This pad lies between a drone's strapped-down battery and the thin metal hatch that carries it, so that the pack neither slides nor rubs. The battery is 88 × 224 mm, with its long lower edges rounded to 11 mm; the hatch is 108 mm wide and has three 44 mm square windows with 8 mm corners, 66 mm apart lengthwise, the middle one under the pack's centre. The room left between hatch and pack is 1 mm high, and a hard landing presses the pack down with about 400 N. For 100 craft a year, outdoors in damp and cold.

Friction and a soft seat ask for rubber. I take 1 mm chloroprene sheet, which suits damp and cold, and fix it to the hatch with adhesive so that it stays when the pack comes off. A CNC knife cuts the outline and windows in one pass, with no die to pay back on 100 pieces. The sheet must not go on a laser: chloroprene contains chlorine, and burning it gives off hydrogen chloride, which harms the lungs and corrodes the machine.

The pad is 66 mm wide, because the pack's rounded edges leave just 66 mm of flat underside. Wider rubber would carry nothing. It is 212 mm long and ends 6 mm inside the pack at each end.

Its three windows repeat those in the hatch, so no rubber hangs unsupported over an opening. That leaves strips of 11 mm along the sides, 22 mm between the windows and 18 mm at the ends. On about 8,300 mm², 400 N presses with only 0.05 MPa.

The model, in build123d:

```python
"""Grip pad."""

from build123d import *

HATCH_WINDOW, HATCH_PITCH = 44, 66
BATTERY = (88, 224, 45)
BATTERY_R = 11
PAD_T = 1


def battery_windows():
    with BuildSketch() as windows:
        with GridLocations(0, HATCH_PITCH, 1, 3):
            RectangleRounded(HATCH_WINDOW, HATCH_WINDOW, 8)
    return windows.sketch


with BuildPart() as pad:
    with BuildSketch():
        RectangleRounded(BATTERY[0] - 2 * BATTERY_R, BATTERY[1] - 12, 6)
    extrude(amount=PAD_T)
    extrude(battery_windows(), PAD_T, mode=Mode.SUBTRACT)

result = pad.part
```
